A 12 mm stroke of an acetal rack, module 0.8 and 20 degrees, turns this wheel back and forth about a fixed post 3.4 mm thick, its underside running on a fixed ring 6 mm inside and 8 mm outside; the rack's pitch line is 12 mm from the axis and its teeth lie 0 to 1.8 mm above the wheel's underside, which is the datum. The wheel drives a reel above it only through a ring of 0.7 wire, about 9.8 mm in bore when free and 10.6 mm on the wheel, pushed on from above to sit 5.2 mm up, which slips at no more than 20 N mm, and the reel's hub rests on the wheel at 6.6 mm. It runs dry in a pen that is made 50,000 times a year.

The pitch radius and module give 30 teeth, and one stroke turns the wheel 12/12 = 1 radian, or 57 degrees. The ring's slip limits the tooth load to 20/12 = 1.7 N, so teeth 1.8 mm high are ample. PA6 runs dry against the acetal rack.

The wire ring grips a hub 10.6 mm in diameter. A shoulder 11.5 mm across, at 5.2 mm, sets its height, and a 0.4 mm chamfer on the hub's top edge opens the ring as it is pushed on.

The hub is a thin ring rather than a solid boss, which keeps its wall near 1 mm, on a shoulder 1.5 mm thick, and avoids sinks under the gripping face. Inside it, a separate boss round the post rises to 6.6 mm and carries the reel. The bore has 0.15 mm of play a side.

All steps face upwards, so the mould opens and shuts without slides. The gate sits in a shallow well underneath, off the running face.

The part in FreeCAD (millimetres):

```python
"""Pinion. Its underside, the datum for heights, lies at z = -5.8."""

from math import acos, cos, degrees, pi, radians, sin, tan

import FreeCAD as App
import Part
from FreeCAD import Vector

FINE = 0.6
PLAY = 0.2
RUN = 0.15
SNUG = 0.05
WELL_DEPTH = 0.3
RIB = 1
FRONT_POST_R = 1.7
SPOKE_Z = 0.8
MODULE, TEETH, PRESSURE, BACKLASH, GEAR_Z = 0.8, 30, 20, 0.14, (-5.8, -4)
PITCH_R = MODULE * TEETH / 2
HUB_R, HUB_Z, PINION_GATE = 5.3, (-0.6, SPOKE_Z - PLAY), (5.6, 0)
LEAD_IN = 0.4
AXIS = Vector(0, 0, 1)


def polar(r, angle):
    return Vector(r * cos(radians(angle)), r * sin(radians(angle)), GEAR_Z[0])


def drafted(r, z, height, taper, centre=(0, 0)):
    """A round of radius r at z, which narrows upwards by the taper in degrees."""
    return Part.makeCone(r, r - height * tan(radians(taper)), height, Vector(*centre, z))


def gate_well(centre, z):
    """A dimple in an underside, which keeps the gate's stub off the face that runs."""
    return drafted(1.2, z, WELL_DEPTH, 30, centre)


def pinion_bore():
    return drafted(FRONT_POST_R + RUN, GEAR_Z[0], SPOKE_Z - GEAR_Z[0], FINE)


base, tip, root = PITCH_R * cos(radians(PRESSURE)), PITCH_R + MODULE, PITCH_R - 1.25 * MODULE


def flank(r):
    """Half the tooth's angle at radius r of its involute."""
    a, p = acos(base / r), radians(PRESSURE)
    return degrees(pi / 2 / TEETH - BACKLASH / 4 / PITCH_R + tan(p) - p - tan(a) + a)


radii = [base + (tip - base) * k / 4 for k in range(5)]
a, b = ([polar(r, s * flank(r)) for r in radii] for s in (-1, 1))
flank_a, flank_b = Part.BSplineCurve(), Part.BSplineCurve()
flank_a.interpolate(a)
flank_b.interpolate(b[::-1])
foot = Part.makePolygon(
    [b[0], polar(root - PLAY, flank(base)), polar(root - PLAY, -flank(base)), a[0]]
)
outline = Part.Wire(
    [flank_a.toShape(), Part.makeLine(a[-1], b[-1]), flank_b.toShape()] + foot.Edges
)
tooth = Part.Face(outline).extrude(Vector(0, 0, GEAR_Z[1] - GEAR_Z[0]))
teeth = [tooth.rotated(Vector(), AXIS, 90 + 360 * k / TEETH) for k in range(TEETH)]

# the disc is turned so that its seam lies under a tooth
disc = Part.makeCylinder(root, GEAR_Z[1] - GEAR_Z[0], Vector(0, 0, GEAR_Z[0]))
gear = disc.rotated(Vector(), AXIS, 90).multiFuse(teeth).removeSplitter()

# shoulder under the friction spring, and the boss that carries the take-up reel
shoulder = drafted(HUB_R + 0.5, GEAR_Z[1], HUB_Z[0] - GEAR_Z[1], FINE).cut(
    drafted(HUB_R - RIB, GEAR_Z[1], HUB_Z[0] - GEAR_Z[1], -FINE)
)
boss = drafted(FRONT_POST_R + RUN + RIB, GEAR_Z[1], SPOKE_Z - GEAR_Z[1], FINE)

# hub that the spring grips, with a lead-in
hub = (
    Part.makeCylinder(HUB_R, HUB_Z[1] - HUB_Z[0] - LEAD_IN, Vector(0, 0, HUB_Z[0]))
    .fuse(Part.makeCone(HUB_R, HUB_R - LEAD_IN, LEAD_IN, Vector(0, 0, HUB_Z[1] - LEAD_IN)))
    .cut(Part.makeCylinder(HUB_R - RIB + SNUG, HUB_Z[1] - HUB_Z[0], Vector(0, 0, HUB_Z[0])))
)

pinion = (
    gear.fuse(shoulder)
    .fuse(boss)
    .fuse(hub)
    .cut(pinion_bore())
    .cut(gate_well(PINION_GATE, GEAR_Z[0]))
)

result = pinion.removeSplitter()
Part.show(result)
```
